This part joins the hips of a seated android to the pole that holds her up; five are needed a year, for indoor use. Measured from the pole's axis (x to her left, y to her back), the pole's flange below and the waist fork above share four M6 screws at x ±22, y ±20. Two cylinder brackets stand on top, with M6 screws at (−110, 34), (−130, 34) and at (37, −128), (37, −148); each cylinder pulls or pushes nearly level, 48 mm above the top face, with up to 1.35 kN when a visitor shoves her shoulders. The legs bolt on top with M6 at (±104.7, −59.6) and (±95.5, −134), a lap cover with M4 at (±22, −95) and (0, −148), and a hip cover from behind with M4 at x ±62, y 100, while hose sleeves rise through a space 64 mm wide, centred at y 76.

Everything but the hip cover bolts to one level, so a flat plate does the whole job. I laser-cut it from S235, and the threads are made in a jig.

The thickness is 8 mm. That gives M6 threads 1.3 diameters of steel without nuts underneath, and leaves 2 mm on each side of the M4 threads in the rear edge. The worst bracket load is 1.35 kN × 48 mm = 65 N m. If only 60 mm of the plate's width carried it, the stress would be 65,000 / 640 mm³ = 101 MPa, well under 235.

The four holes on the pole are clearance holes, since those screws pass on into the flange. The hose space is a slot 72 mm wide, open to the rear, so finished sleeves can be laid in from behind. Its inner corners have a 20 mm radius. The front narrows towards the legs' outer bolts.

CAD program (build123d, mm):

```python
"""Pelvis plate."""

import math
from functools import cache
from itertools import product as pairs
from build123d import *

SIT_X, SIT_Y, SIT_TURN = 50, -40, 14
HIP_X = 112
THIGH_Z = 434.5
LEG_IN = 7
SIDES = {1: "left", -1: "right"}
X, Y, Z = Vector(1, 0, 0), Vector(0, 1, 0), Vector(0, 0, 1)
PELVIS = Pos(SIT_X, SIT_Y, 0) * Rot(0, 0, SIT_TURN)
HIP = {s: PELVIS * Pos(s * HIP_X, 0, THIGH_Z) * Rot(0, 0, -s * LEG_IN) for s in SIDES}


def cos(a):
    return math.cos(math.radians(a))


def point(place, at=(0, 0, 0)):
    return (place * Pos(*at)).position


def way(place, along):
    return point(place, along) - place.position


def frame(at, z, x=None):
    return Plane(Vector(at), x_dir=x, z_dir=z).location


def four(x, y):
    return list(pairs((x, -x), (y, -y)))


def outline(*corners):
    """A face, counter-clockwise through (u, v): a corner, (u, v, -r): a corner rounded by r, (u, v, r): a lobe of radius r about that point."""
    spots = [(Vector(c[0], c[1]), c[2] if len(c) > 2 else 0) for c in corners]
    normals = []
    for (a, ra), (b, rb) in zip(spots, spots[1:] + spots[:1]):
        turn = math.atan2(b.Y - a.Y, b.X - a.X) - math.acos((max(ra, 0) - max(rb, 0)) / (b - a).length)
        normals.append(Vector(math.cos(turn), math.sin(turn)))
    arcs = []
    for k, (at, r) in enumerate(spots):
        before, after = normals[k - 1], normals[k]
        turn = math.degrees(math.atan2(before.cross(after).Z, before.dot(after)))
        turn = turn % 360 if r > 0 else turn
        middle = before.rotate(Axis.Z, turn / 2)
        if r < 0:
            r = math.copysign(r, turn)
            at = at - middle * (r / cos(turn / 2))
        arcs.append([at + n * r for n in (before, middle, after)])
    edges = []
    for arc, following in zip(arcs, arcs[1:] + arcs[:1]):
        if (arc[0] - arc[2]).length > 1e-6:
            edges.append(Edge.make_three_point_arc(*arc))
        if (arc[2] - following[0]).length > 1e-6:
            edges.append(Edge.make_line(arc[2], following[0]))
    return Face(Wire(edges))


def both_sides(*corners):
    """A right half, bottom to top, and its mirror image."""
    return [*corners, *[(-c[0], *c[1:]) for c in reversed(corners) if c[0]]]


SKETCH_PLANES = {"X": Plane.YZ, "Y": Plane.XZ, "Z": Plane.XY}


def prism(axis, start, end, sketch, mode=Mode.ADD):
    """Extrudes a sketch from start to end along an axis. Its coordinates are y, z along X; x, z along Y; x, y along Z."""
    along = {"X": X, "Y": Y, "Z": Z}[axis]
    return extrude(Pos(along * min(start, end)) * (SKETCH_PLANES[axis] * sketch), abs(end - start), dir=along, mode=mode)


def turned(profile, place=Location(), mode=Mode.ADD):
    """Revolves a closed profile of (radius, z) about Z of the place."""
    section = place * (Plane.XZ * Face(Wire.make_polygon([Vector(r, z) for r, z in profile])))
    return revolve(section, Axis(place.position, way(place, Z)), mode=mode)


def boss(at, along, d, length, mode=Mode.ADD):
    add(Solid.make_cylinder(d / 2, length, Plane(Vector(at), z_dir=along)), mode=mode)


def bore(at, along, d, depth):
    boss(at, along, d, depth, Mode.SUBTRACT)


PITCH = {2: 0.4, 2.5: 0.45, 3: 0.5, 4: 0.7, 5: 0.8, 6: 1, 8: 1.25, 10: 1.5}
CLEAR = {2: 2.4, 2.5: 2.9, 3: 3.4, 4: 4.5, 5: 5.5, 6: 6.6, 8: 9, 10: 11}


def tapped(at, along, m, depth):
    """A blind thread, with the tap drill running on below it."""
    core, run = (m - PITCH[m]) / 2, depth + 2.5 * PITCH[m]
    turned([(0, 0), (m / 2, 0), (m / 2, depth), (core, depth), (core, run), (0, run + 0.6 * core)], frame(at, along), Mode.SUBTRACT)


FLANGE_HOLES = four(22, 20)
PELVIS_Z, PELVIS_T = 422, 8
HOSE_D = 64
LEAN_ANCHOR, BOW_ANCHOR = (-120, 0), (71, -138)
BRACKET_HOLES = ((-34, 10), (-34, -10))
BRACKETS = (Pos(*LEAN_ANCHOR, PELVIS_Z) * Rot(0, 0, -90), Pos(*BOW_ANCHOR, PELVIS_Z))
LEG_BOLTS = (-60, -135)
PELVIS_REAR, HIP_SCREW_X = 100, 62


@cache
def make_pelvis_plate():
    with BuildPart() as part:
        prism("Z", -PELVIS_T, 0, outline(*both_sides((116, -162, -14), (140, -30, -40), (140, 60, -30), (95, PELVIS_REAR, -20), (HOSE_D / 2 + 4, PELVIS_REAR, -3), (HOSE_D / 2 + 4, 50, -20))))
        for x, y in FLANGE_HOLES:
            bore((x, y, 0), -Z, CLEAR[6], PELVIS_T)
        spots = [point(b, h) for b in BRACKETS for h in BRACKET_HOLES] + [point(PELVIS.inverse() * HIP[s], (0, y, 0)) for s in SIDES for y in LEG_BOLTS]
        for p in spots:
            bore((p.X, p.Y, 0), -Z, 6, PELVIS_T)
        for x, y in LAP_SCREWS:
            bore((x, y, 0), -Z, 4, PELVIS_T)
        for s in SIDES:
            tapped((s * HIP_SCREW_X, PELVIS_REAR, -PELVIS_T / 2), -Y, 4, 10)
    return part.part


LAP_SCREWS = ((22, -95), (-22, -95), (0, -148))

result = make_pelvis_plate()
```
